A diffusion pump's body is cooled by a copper coil of 15 mm tube with a 12 mm bore. This part carries the coil's water to the outlet socket on the riser, the upright side pipe.

Positions are x, y, z in mm from the pump's axis at its foot, z up.
- Start: (-260.3, 116.5, 245), butted to the coil's end in a sleeve of 15.2 bore that covers 9 mm of each tube. The riser, with this tube already fixed to it, slides along +x into the sleeve.
- End: (-526, 0, 430), pointing up, 7 mm deep in the socket's 15.2 hole.
- Keep clear of the coiled arm about the line y = 0, z = 251. It reaches 80 from that line near the body and 60 near the riser.
- Keep clear of the riser's coil, 64 in radius about x = -598, y = 0.
- Water: about 3.6 l/min, up to 4 bar, below 50 °C. The passage may be no narrower than the coil's.
- 150 a year.

The two ends are fixed, and the coiled arm lies straight below the socket, so the tube has to come round behind the arm. It runs outward to y = 87, then leans in as it climbs and turns upright under the socket.

I use the coil's own size of copper tube, 15 x 1.5. It fits the sleeve and the socket, keeps the 12 mm bore and brazes readily. At 4 bar the wall carries only 0.4 x 6 / 1.5 = 1.6 MPa, so pressure does not set it.

Three bends of about 7, 86 and 31° make the route. All have a radius of 36, which is 2.4 diameters, so one bending tool serves. About 190 and 125 mm of straight tube lie between them for the bender's clamp.

The small first bend matters for assembly. It leaves the start parallel to x, so the tube enters its sleeve as the riser slides home. The last 30 mm are straight and upright, and 7 of them enter the socket.

CAD program (CadQuery, mm):

```python
"""Return tube."""

from math import cos, radians, sin
import cadquery as cq


def polar(radius, angle, z=0):
    return cq.Vector(radius * cos(radians(angle)), radius * sin(radians(angle)), z)


FORE_X = -598
INLET = dict(d=596.9, bore=457.2, t=25.4, circle=539.8, holes=16, hole=28.7, groove=474.7, width=9.4, depth=4.6)
SHELL_R = INLET["bore"] / 2 - 0.2
RISER_R = 45
MAIN_D, MAIN_T, MAIN_R = 15, 1.5, 36
SOLDER_GAP = 0.15
TEE_AT = 27
TEE_GAP = 6
OUTLET_Z = 436
OUTLET_X = FORE_X + RISER_R + TEE_AT
COIL_R = SHELL_R + MAIN_D / 2 + SOLDER_GAP
COIL_END = 130
JOINT_ANGLE, JOINT_SPAN, JOINT_LEG, UPPER_Z, UPPER_DROP = 155, 25, 32, 872, 142
JOINT_ZS = [*(UPPER_Z - i * UPPER_DROP for i in range(3)), 444]
LANDS = JOINT_ANGLE + JOINT_SPAN
BOTTOM_LAY = [(14, LANDS, JOINT_ZS[3]), (15, 0, 424), (15, 200, 419), (15, 270, 394), (16, 0, 382), (16, 160, 402), (16, 200, 402), (16, 270, 360),
              (17, 0, 340), (17, 160, 385), (17, 200, 385), (17, 270, 327), (18, 0, 290), (18, COIL_END, 245)]
TAIL_BEND = polar(COIL_R, *BOTTOM_LAY[-1][1:]) + polar(100, COIL_END + 90)
TAIL_JOINT, RETURN_Y = TAIL_BEND - cq.Vector(JOINT_LEG, 0, 0), 87
RETURN_TUBE = [
    TAIL_JOINT,
    TAIL_JOINT - cq.Vector(40, 0, 0),
    cq.Vector(OUTLET_X, RETURN_Y, TAIL_JOINT.z),
    cq.Vector(OUTLET_X, 0, 390),
    cq.Vector(OUTLET_X, 0, OUTLET_Z - TEE_GAP),
]


def bent(corners, radius):
    return cq.Wire.makePolygon(corners).fillet(radius)


path = bent(RETURN_TUBE, MAIN_R)
d = MAIN_D
wall = MAIN_T

result = (
    cq.Workplane(cq.Plane(origin=TAIL_JOINT, normal=RETURN_TUBE[1] - RETURN_TUBE[0]))
    .circle(d / 2)
    .circle(d / 2 - wall)
    .sweep(path)
)
```
